Each toothed-belt pulley in a robot's wheel drive needs a guide on both sides, to stop the belt from walking off. This is that guide: eight per robot, 80 a year.

Measured from the shaft's axis, the pulley's rim is at 27.3 mm and the back of the belt at 29.5 mm. The tub's floor lies 32 mm below the axis. The shaft is 20 mm thick and has two 6 mm wide keys, opposite each other, whose tops stand 12.5 mm from the axis. The guide must slide along the shaft over these keys when it is fitted. It is then clamped between the pulley's end face and a 25 mm spacer, or a 30 to 32 mm face on the other side. It carries no torque, only the belt's light push sideways. The drive runs inside a closed tub.

The radius has to fall between 29.5 mm, where the belt's back runs, and 32 mm, where the floor is. I take 30 mm: the disc covers the belt's full edge and clears the floor by 2 mm.

A flat disc is all that the sideways push asks for, so it is laser-cut from 1.9 mm 5052-H32 and left bare. Turning it in one with the pulley would get in the way of cutting the belt's grooves from the pulley's ends.

The bore is 20.4 mm, an easy slide on the shaft. Two slots, 6.3 mm wide and reaching 13.1 mm from the axis, let it pass the keys with 0.3 mm of room across and 0.6 mm above. They need no closer fit, as clamping holds the disc and the pulley takes the torque.

CAD program (CadQuery, mm):

```python
"""Pulley flange."""

import cadquery as cq

SKIN = 1.9
KEY = 6
KEY_TOP = 12.8
AXLE_D = 20
PULLEY_FLANGE = 60


def keyways(z0, z1, play=0):
    return (
        cq.Workplane("XY", origin=(0, 0, z0))
        .rect(2 * (KEY_TOP + play), KEY + play)
        .extrude(z1 - z0)
    )


flange = (
    cq.Workplane("XY")
    .circle(PULLEY_FLANGE / 2)
    .circle(AXLE_D / 2 + 0.2)
    .extrude(SKIN)
    .cut(keyways(0, SKIN, 0.3))
)

result = flange
```
